- Links a welding robot's upper arm and forearm, and houses the J3 and J4 drives. 200 a year.
- Datum: J3 axis; x backward, y toward the upper arm, z up; mm.
- J3 reducer: face y=127, pilot 133, 12×M6 on 146. Coaxial motor: face y=82, pilot 95, 4×M8 on 130.
- J4 axis z=220. Reducer: face x=-230, pilot 136, 12×M5 on 154. Input bearing 72×9, flush at x=5; retainer 4×M4 on 90.
- J4 motor, 60 square, enters from behind at z=144; M5 at y=±41, z=144±12. Cover: M4 at y=±58, z=150/240.
- Feeder shelf: z=309, M8 at x=-60/-180, y=±28.
- Harness: 46 hole at x=-150, z=165. Pads y=90: M6 at x=-150±20, z=212.5; x=-60, z=165±29.
- Upper arm's stop meets it at x=-71, z=94, y=134-152.
- J3 grease nipple: M6 in the motor's face at x=0, z=-62.5. Lifting eye: M8 at x=-153, y=-96, z=236. Zeroing pins, 4 mm: J3's from behind at y=114, z=0; J4's from the -y side at x=-220, z=220.
- J3 peak 1,030 N m; keep it light.

Two crossing drives and a cable way in one light body call for a hollow casting. It is sand cast in A356 on its side round one core, parted at y=0, with 7 mm walls and 3 mm of stock on the faces that are milled. The cast front face stands along the pull: with even stock it would have no draft, and could tear the mould. So its stock rises from 3 mm at the sides to 4.5 mm at the parting, a draft of about 1 degree, much as the rear face's does. Milling takes the ridge off.

The J3 reducer and its motor share an axis, so both pilots are bored from the upper arm's side in one clamping. A web 22 mm thick between them carries the motor.

The front wall is 22 mm thick, for M5 threads 15 mm deep. The rear wall is 12 mm: 9 for the bearing and 3 for its shoulder. A window of 64 x 68 mm below it lets the 60 mm motor in from behind.

The stop post stands beside the J3 barrel, and a web ties it to the barrel, so a blow doesn't bend it alone. Shelf and harness sit on raised pads, which keeps milling to small flats.

The model, in build123d:

```python
"""Elbow."""

import math
from bisect import bisect
from collections import namedtuple
from functools import cache
from itertools import accumulate
from build123d import *

def ring(circle, count, start=0, about=(0, 0)):
    """Evenly spaced spots on a bolt circle."""
    return [polar(circle / 2, start + 360 * k / count, about) for k in range(count)]


def polar(radius, angle, about=(0, 0)):
    return about[0] + radius * math.cos(math.radians(angle)), about[1] + radius * math.sin(math.radians(angle))


def grid(us, vs):
    return [(u, v) for u in us for v in vs]


def moved(spots, by):
    return [(u + by[0], v + by[1]) for u, v in spots]


def both(size, about=0):
    return about - size, about + size


CENTRE = [(0, 0)]
PITCH = {3: 0.5, 4: 0.7, 5: 0.8, 6: 1, 8: 1.25, 10: 1.5, 12: 1.75, 16: 2, 20: 2.5}
N7 = 0.02
LEAD_IN = 0.5
ZERO_D, ZERO_DEPTH = 4, 7  # each arm axis is zeroed by gauge pins in two reamed holes, one in each link, which lie in line at zero
STOCK = 3  # on cast faces that are machined
DRAFT = math.tan(math.radians(1.5))
ELBOW_RISE = 220
Motor = namedtuple("Motor", "frame pilot pilot_h circle bolt flange shaft shaft_l key length cap torque grams name")
MOTOR_110 = Motor(110, 95, 5, 130, 8, 12, 19, 38, 6, 205, 82, 6.0, 6600, "AC servo motor 110 frame 400 V 1.5 kW to 3500 rpm, with shaft seal, 24 V brake and 17-bit absolute encoder")
Reducer = namedtuple("Reducer", "flange_d flange_t pilot back nose nose_h out_d out_h bore circle bolt count out_circle out_bolt out_count ratio grams name")
J3_REDUCER = Reducer(159, 20, 133, 20, 132, 35, 110, 42, 36, 146, 6, 12, 84, 10, 9, 126, 6300, "cycloidal reducer, size 42N, 126:1, with input gear")
J4_REDUCER = Reducer(170, 12, 136, 18, 142, 24, 130, 30, 62, 154, 5, 12, 117, 6, 8, 50, 5100, "hollow strain wave reducer, size 40, 50:1, with crossed roller bearing for 850 N m")
Bearing = namedtuple("Bearing", "bore outside width grams name")
BEARING_6811 = Bearing(55, 72, 9, 83, "ball bearing 6811 2RS")
SEAT_Y = 127
J3_MOTOR_Y = 82
J3_GREASE = [(0, -62.5)]
PAD_Y = 156
CLAMP_SPOTS = grid(both(29), [0])
BUNDLE_D = 35
J3_PAD_RADIUS = 118
J3_POST_ANGLE = 127
ELBOW_FRONT, ELBOW_REAR, ELBOW_TOP, ELBOW_WALL, ELBOW_BARREL, ELBOW_WELL = -230, 5, 309, 7, 92, 79
ELBOW_ROWS = [(x, z0, z1, -w, w, n, 0) for x, z0, z1, w, n in [(ELBOW_FRONT - STOCK, 135, 305, 85, 2), (-190, 122, 305, 84, 2.1), (-140, 78, 305, 83, 2.5), (-90, 26, 305, 82, 2.9), (-45, 0, 305, 80, 3.2), (ELBOW_REAR + STOCK, -2, 305, 78, 3.5)]]
J4_AXIS = (0, ELBOW_RISE)
J4_BELT_CENTRES = 76
J4_MOTOR_Z = ELBOW_RISE - J4_BELT_CENTRES
WINDOW_L = 68
WINDOW_W = 64
MOTOR_PLATE_SPOTS = grid(both(41), both(12))
ELBOW_PORT, ELBOW_PORT_D, FEEDER_PADS_X, FEEDER_PAD_Y = (-150, 165), 46, (-60, -180), 28
ELBOW_PAD_Y = 90
ANCHOR_SCREWS = grid(both(20), [30])
ELBOW_CLAMP_X = -60
ELBOW_BOSS, ELBOW_BOSS_D, ELBOW_BOSS_Y = (-153, 236), 26, -96  # tapped for a lifting eye
RETAINER_SPOTS = ring(90, 4, 45)
COVER_SPOTS = grid(both(58), (150, 240))


def section(x, y0, y1, z0, z1, n, mid, slope, side):
    """The outline across X at x: y0 to y1 wide at height mid, z0 to z1 high. n: 2 an ellipse, 3 full, 6 nearly square; (above, below) if they differ. Both halves lean in from mid by slope, the draft."""
    y, half, edges = (y0 + y1) / 2, (y1 - y0) / 2, []
    for high, power in zip((z1 - mid, z0 - mid), n if isinstance(n, tuple) else (n, n)):
        if abs(high) < 1e-6:
            edges.append(Edge.make_line((x, y1, mid), (x, y0, mid)))
            continue
        lean = min(slope * abs(high), 0.6 * half)
        turns = [k * math.pi / 400 for k in range(401)]
        rise = [abs(math.sin(t)) ** (2 / power) if 0 < k < 400 else 0 for k, t in enumerate(turns)]
        fine = [Vector(x, y + (half - lean * r) * math.copysign(abs(math.cos(t)) ** (2 / power), math.cos(t)), mid + high * r) for t, r in zip(turns, rise)]
        run = [0, *accumulate((b - a).length for a, b in zip(fine, fine[1:]))]
        spots = [(bisect(run, s := run[-1] * k / 12) - 1, s) for k in range(1, 12)]
        points = [fine[0], *(fine[i] + (fine[i + 1] - fine[i]) * ((s - run[i]) / (run[i + 1] - run[i])) for i, s in spots), fine[-1]]
        ways = [Vector(0, -lean, way * high).normalized() * (run[-1] / 12) for way in (1, -1)]
        edges.append(Edge.make_spline(points, ways, parameters=list(range(13)), scale=False))
    return Wire([edges[side < 0], Edge.make_line((x, y0, mid), (x, y1, mid))] if side else edges)


def rounded(s, depth, how):
    """Rows that close the end s over depth: a "dome", a barrel about "y" or "z" (which narrows at its tip, for draft), or "flat" with an edge of that radius."""
    x, y0, y1, z0, z1, n, mid = s
    y, out = (y0 + y1) / 2, []
    for f in (0.12, 0.2, 0.3, 0.4, 0.5, 0.6, 0.7, 0.8, 0.87, 0.93, 0.97, 0.99, 1):
        fy, fz = {"dome": (f, f), "y": (1, f), "z": (f, 1 - (1 - f) ** 4 * 1.3), "flat": (1, 1)}[how]
        edge = abs(depth) * (1 - f) * (how == "flat")
        out.append((x + depth * (1 - math.sqrt(1 - f * f)), y + (y0 - y) * fy + edge, y + (y1 - y) * fy - edge, mid + (z0 - mid) * fz + edge, mid + (z1 - mid) * fz - edge, n, mid))
    return out


def even(rows):
    """Rows at even steps, on curves that pass through the given ones and never overshoot them: a loft through uneven sections bulges."""
    flat = [(*r[:5], *(r[5] if isinstance(r[5], tuple) else (r[5], r[5])), r[6]) for r in rows]
    steps = [math.hypot(b[0] - a[0], max(abs(v - u) for u, v in zip(a[1:5], b[1:5]))) for a, b in zip(flat, flat[1:])]
    rates = [[(v - u) / h for u, v in zip(a, b)] for a, b, h in zip(flat, flat[1:], steps)]
    slopes = [rates[0], *([2 * p * q / (p + q) if p * q > 0 else 0 for p, q in zip(a, b)] for a, b in zip(rates, rates[1:])), rates[-1]]
    out, count = [], min(max(round(sum(steps) / 15), 20), 40)
    for i in range(count):
        s, k = i * sum(steps) / (count - 1), 0
        while k < len(steps) - 1 and s > steps[k]:
            s, k = s - steps[k], k + 1
        t, h = s / steps[k], steps[k]
        r = [(1 + 2 * t) * (1 - t) ** 2 * a + t * (1 - t) ** 2 * h * p + t * t * (3 - 2 * t) * b + t * t * (t - 1) * h * q for a, b, p, q in zip(flat[k], flat[k + 1], slopes[k], slopes[k + 1])]
        out.append((*r[:5], (r[5], r[6]), r[7]))
    return out


def laid(rows, wall, start, end, past):
    rows = [(*r[:5], r[5] if len(r) > 5 else 2.5, r[6] if len(r) > 6 else (r[3] + r[4]) / 2) for r in rows]
    if wall:
        slope = lambda k, i: (rows[min(k + 1, len(rows) - 1)][i] - rows[max(k - 1, 0)][i]) / (rows[min(k + 1, len(rows) - 1)][0] - rows[max(k - 1, 0)][0])
        rows = [(r[0], *(r[i] + wall * math.hypot(1, slope(k, i)) * (1 if i % 2 else -1) for i in range(1, 5)), *r[5:]) for k, r in enumerate(rows)]
    for way, how in ((1, start), (-1, end)):
        first, rest = (rows[0], rows[1:]) if way > 0 else (rows[-1], rows[-2::-1])
        first = (first[0] + way * (wall if how else -past * bool(wall)), *first[1:])
        rows = ((rounded(first, way * max(how[0] - wall, 1), how[1]) if how else [first]) + rest)[::way]
    return even(rows)


def body(rows, wall=0.0, start=None, end=None, side=0, past=1.0, draft=1.5, at=Plane.XY):
    """A smooth solid along X through rows (x, y0, y1, z0, z1, n, mid); n and mid may be left off; mid = z0 (a flat bottom) is for solid bodies with square or dome ends only.
    start, end: (depth, "dome", "y", "z" or "flat") closes that end inside the first or last x, round or with an edge radius, and the next row lies further in than depth; None cuts it square and leaves it open.
    With wall: the room inside, which runs past an open end. side: 1 or -1 gives only what lies above or below mid; a room then reaches 1 past it, so that a half shell is the one less the other. at: where X, Y and Z lie."""
    rows = [(*r[:6], r[6] - side * bool(wall)) for r in laid(rows, wall, start, end, past)]
    near = [(rows[max(k - 1, 0)], rows[min(k + 1, len(rows) - 1)]) for k in range(len(rows))]
    steep = [min(math.hypot(1, max(abs(b[1] - a[1]), abs(b[2] - a[2])) / (b[0] - a[0])), 4) for a, b in near]
    return Solid.make_loft([at * section(*r, math.tan(math.radians(draft)) * s, side) for r, s in zip(rows, steep)])


LYING = Plane((0, 0, 0), x_dir=(1, 0, 0), z_dir=(0, -1, 0))  # rows are x, z0, z1 and the width
Cut = namedtuple("Cut", "kind side at d depth spots pitch", defaults=[0])


def on(side, at, spots=CENTRE):
    """A place for each spot on a face, with z pointing out of it."""
    axis, way = "XYZ".index(side[1]), int(side[0] + "1")
    out = tuple(way * (k == axis) for k in range(3))
    return [Plane((*spot[:axis], at, *spot[axis:]), x_dir=(0, 1, 0) if axis == 0 else (1, 0, 0), z_dir=out).location for spot in spots]


def faced(side, at, d, spots=CENTRE, stock=8):
    """A flat that is round, or (wide, high): all that stands over it is taken off."""
    return Cut("face", side, at, d, stock, spots)


def back_faced(side, at, d, spots=CENTRE, stock=8):
    """A round flat on the far side of a wall, cut through its bore."""
    return Cut("back", side, at, d, stock, spots)


def seat(side, at, d, depth, spots=CENTRE):
    """A bore with a lead-in: H7 for a pilot, N7 for the bearing."""
    return Cut("seat", side, at, d, depth, spots)


def recess(side, at, d, depth, spots=CENTRE):
    return Cut("recess", side, at, d, depth, spots)


def reamed(side, at, d, depth, spots=CENTRE):
    return Cut("ream", side, at, d, depth, spots)


def tapped(side, at, m, depth, spots=CENTRE, through=False, fine=0):
    pitch = fine or PITCH[m]
    return Cut("tap", side, at, m, depth + 2.5 * pitch * through, spots, pitch)


def zero_hole(side, at, spot, depth=ZERO_DEPTH):
    return reamed(side, at, ZERO_D, depth, [spot])


def pilot(cut):
    """Diameter and depth of the drill that goes first."""
    if cut.kind == "tap":
        return round(cut.d - cut.pitch + 0.01, 1), cut.depth + 2 * cut.pitch
    return (round(cut.d - 0.2, 1), cut.depth + 0.5) if cut.kind == "ream" else (cut.d, cut.depth)


def turned(profile):
    """The solid of a profile of (radius, z) about z."""
    return Solid.revolve(Face(Wire.make_polygon([(r, 0, z) for r, z in profile])), 360, Axis.Z)


def sleeve(bore, outside, z0, z1):
    return turned([(bore / 2, z0), (outside / 2, z0), (outside / 2, z1), (bore / 2, z1)])


def swept_by(cut):
    """The room that a feature takes out of its piece, at one spot."""
    if isinstance(cut.d, tuple):
        return Solid.make_box(*cut.d, cut.depth, Plane((-cut.d[0] / 2, -cut.d[1] / 2, 0)))
    r, (drill, deep) = cut.d / 2, pilot(cut)
    point = [(drill / 2, -deep), (0, -deep - 0.3 * drill)]
    shapes = {"face": [(r, 0), (r, cut.depth), (0, cut.depth)], "drill": [(r, 0), *point],
              "seat": [(r + LEAD_IN, 0), (r, -LEAD_IN), (r, -cut.depth), (0, -cut.depth)],
              "tap": [(r, 0), (r, -cut.depth), (drill / 2, -cut.depth), *point]}
    shapes["ream"] = shapes["tap"]
    return turned([(0, 0), *shapes.get(cut.kind, [(r, 0), (r, -cut.depth), (0, -cut.depth)])])


def machine(cuts):
    """Takes the features out of the part that is being built."""
    for cut in cuts:
        tool = swept_by(cut)
        add([place * tool for place in on(cut.side, cut.at, cut.spots)], mode=Mode.SUBTRACT, clean=False)


def along_y(shape, spot=(0, 0)):
    """A shape that was built along z, laid along +y at (x, z)."""
    return on("+Y", 0, [spot])[0] * shape


def tapered(levels):
    """A ruled loft through (height, outline) pairs."""
    return Solid.make_loft([Pos(0, 0, z) * outline.faces()[0].outer_wire() for z, outline in levels], ruled=True)


def oblong(w, h, r):
    with BuildSketch() as outline:
        RectangleRounded(w, h, r)
    return outline.sketch


def brick(x0, x1, y0, y1, z0, z1):
    return Solid.make_box(x1 - x0, y1 - y0, z1 - z0, Plane((x0, y0, z0)))


def prism(outline, z0, z1):
    return Solid.extrude(Pos(0, 0, z0) * outline.faces()[0], (0, 0, z1 - z0))


def bolts(unit, about=(0, 0)):
    """The fixing spots of a motor's or reducer's flange."""
    count = unit.count if isinstance(unit, Reducer) else 4
    return ring(unit.circle, count, 180 / count, about)


def drafted(outline, y0, y1, spot):
    """A lug across the parting y = 0, from an outline(inset), at (x, z)."""
    return along_y(tapered([(y0, outline(-DRAFT * y0)), (0, outline(0)), (y1, outline(DRAFT * y1))]), spot)


def roof(skin, side, at):
    """More stock on a flat face that stands along the pull y, rising to a ridge at the parting, so that it draws."""
    place = on(side, at)[0]
    out = place.z_axis.direction
    face = max((f for f in skin.faces() if f.is_planar and abs((f.center() - place.position).dot(out)) < 0.01), key=lambda f: f.area)
    half = max(-face.bounding_box().min.Y, face.bounding_box().max.Y) + 1
    ridge_way = out.cross(Vector(0, 1, 0)) * 1000
    ridge = Face(Wire.make_polygon([place.position - ridge_way + corner for corner in (Vector(0, -half, 0), Vector(0, half, 0), out * half * 0.017)]))
    return Solid.extrude(face, out * 10) & Solid.extrude(ridge, ridge_way * 2)


def stop_post(spot, root):
    """What a pad of the upper arm meets."""
    return along_y(turned([(0, root), (21, root), (18, PAD_Y - 7), (15, PAD_Y - 4), (0, PAD_Y - 4)]), spot)


def joint_seat_cuts(reducer, motor, motor_y, about, boss, grease):
    """The seats of a cycloidal reducer and its motor, all from one side. Only the grease inlet reaches the room between them."""
    floor = SEAT_Y - reducer.back - 3
    return [faced("+Y", SEAT_Y, 2 * boss + 8, [about]), seat("+Y", SEAT_Y, reducer.pilot, SEAT_Y - floor, [about]),
            recess("+Y", floor, motor.pilot, floor - motor_y + STOCK, [about]), back_faced("+Y", motor_y, motor.circle + 23, [about], 6),
            tapped("+Y", SEAT_Y, reducer.bolt, 2 * reducer.bolt + 5, bolts(reducer, about)),
            tapped("-Y", motor_y, motor.bolt, 15, bolts(motor, about)), tapped("-Y", motor_y, 6, floor - motor_y, moved(grease, about), through=True)]


ZERO_Y = both(14, SEAT_Y + 1)  # either side of the gap of J2 and of J3
ANCHOR_AT, ELBOW_CLAMP_AT = (ELBOW_PORT[0], ELBOW_PORT[1] + BUNDLE_D / 2), (ELBOW_CLAMP_X, ELBOW_PORT[1])
HARNESS_PADS = [((ANCHOR_AT[0], ANCHOR_AT[1] + ANCHOR_SCREWS[0][1]), 62, 24), (ELBOW_CLAMP_AT, 24, 78)]  # middle, length and height
HARNESS_PAD_SPOTS = moved(ANCHOR_SCREWS, ANCHOR_AT) + moved([(v, u) for u, v in CLAMP_SPOTS], ELBOW_CLAMP_AT)


@cache
def elbow_skin():
    r = ELBOW_BARREL
    with BuildPart() as skin:
        add(body(ELBOW_ROWS, at=LYING))
        add(roof(skin.part, "+X", ELBOW_REAR + STOCK))
        add(roof(skin.part, "-X", ELBOW_FRONT - STOCK))
        add(along_y(turned([(0, -26), (r - 5, -26), (r + 1, -19), (r + 2, 0), (r - 1.5, SEAT_Y + STOCK), (0, SEAT_Y + STOCK)])))
        add([drafted(lambda inset: oblong(30 - 2 * inset, 32 - 2 * inset, 4), -42, 42, (x, ELBOW_TOP + STOCK - 15)) for x in FEEDER_PADS_X])
        add(stop_post(polar(J3_PAD_RADIUS, J3_POST_ANGLE), 50))
        add(along_y(Rot(0, 0, -J3_POST_ANGLE) * Pos(J3_PAD_RADIUS - 20, 0) * tapered([(50, oblong(36, 20, 4)), (SEAT_Y - 7, oblong(36, 16, 4))])))  # a web ties it to the barrel
        add([along_y(tapered([(70, oblong(w + 3, h + 3, 9)), (ELBOW_PAD_Y + STOCK, oblong(w, h, 8))]), spot) for spot, w, h in HARNESS_PADS])
        add(along_y(turned([(0, ELBOW_BOSS_Y), (ELBOW_BOSS_D / 2, ELBOW_BOSS_Y), (ELBOW_BOSS_D / 2 + 3, -70), (0, -70)]), ELBOW_BOSS))
    return skin.part


@cache
def elbow_room():
    with BuildPart() as room:
        add(body(ELBOW_ROWS, ELBOW_WALL, at=LYING))
        add(brick(ELBOW_FRONT + 22, ELBOW_REAR - 12, -100, 100, 20, 320), mode=Mode.INTERSECT)
        add(along_y(turned([(0, -95), (ELBOW_WELL, -95), (ELBOW_WELL, J3_MOTOR_Y - STOCK), (44, J3_MOTOR_Y - STOCK), (44, SEAT_Y - 20), (63, SEAT_Y - 20), (63, 136), (0, 136)])))
        add(on("+X", 0, [J4_AXIS])[0] * sleeve(0, J4_REDUCER.pilot - 2 * STOCK, ELBOW_FRONT - 10, ELBOW_FRONT + 30))
        add(on("+X", 0, [J4_AXIS])[0] * sleeve(0, BEARING_6811.bore + 5, -20, 15))
        add(on("+X", 0, [(0, J4_MOTOR_Z)])[0] * prism(oblong(WINDOW_W, WINDOW_L, 8), -20, 15))
        add(along_y(sleeve(0, ELBOW_PORT_D, 40, 92), ELBOW_PORT))
    return room.part


FEEDER_PAD_SPOTS = grid(FEEDER_PADS_X, both(FEEDER_PAD_Y))
J4_PLATE_SCREWS = [(y, J4_MOTOR_Z + z) for y, z in MOTOR_PLATE_SPOTS]
ELBOW_CUTS = [
    *joint_seat_cuts(J3_REDUCER, MOTOR_110, J3_MOTOR_Y, (0, 0), ELBOW_BARREL, J3_GREASE),
    faced("-X", ELBOW_FRONT, 180, [J4_AXIS]), seat("-X", ELBOW_FRONT, J4_REDUCER.pilot, 30, [J4_AXIS]), tapped("-X", ELBOW_FRONT, 5, 15, bolts(J4_REDUCER, J4_AXIS)),
    faced("+X", ELBOW_REAR, (176, 216), [(0, 206)]), seat("+X", ELBOW_REAR, BEARING_6811.outside - N7, BEARING_6811.width, [J4_AXIS]), recess("+X", ELBOW_REAR - BEARING_6811.width, BEARING_6811.outside - 6, 4, [J4_AXIS]),
    zero_hole("+X", ELBOW_BARREL, (ZERO_Y[0], 0)), zero_hole("-Y", -86, (ELBOW_FRONT + 10, ELBOW_RISE)), tapped("-Y", ELBOW_BOSS_Y, 8, 13, [ELBOW_BOSS]),
    tapped("+X", ELBOW_REAR, 5, 12, J4_PLATE_SCREWS, through=True), tapped("+X", ELBOW_REAR, 4, 12, COVER_SPOTS + moved(RETAINER_SPOTS, J4_AXIS), through=True),
    *(faced("+Y", ELBOW_PAD_Y, (w + 8, h + 8), [spot]) for spot, w, h in HARNESS_PADS), tapped("+Y", ELBOW_PAD_Y, 6, 18, HARNESS_PAD_SPOTS, through=True),
    faced("+Z", ELBOW_TOP, (40, 96), [(x, 0) for x in FEEDER_PADS_X]), tapped("+Z", ELBOW_TOP, 8, 18, FEEDER_PAD_SPOTS, through=True)]

with BuildPart() as elbow:
    add(elbow_skin())
    add(elbow_room(), mode=Mode.SUBTRACT)
    machine(ELBOW_CUTS)

result = elbow.part
```
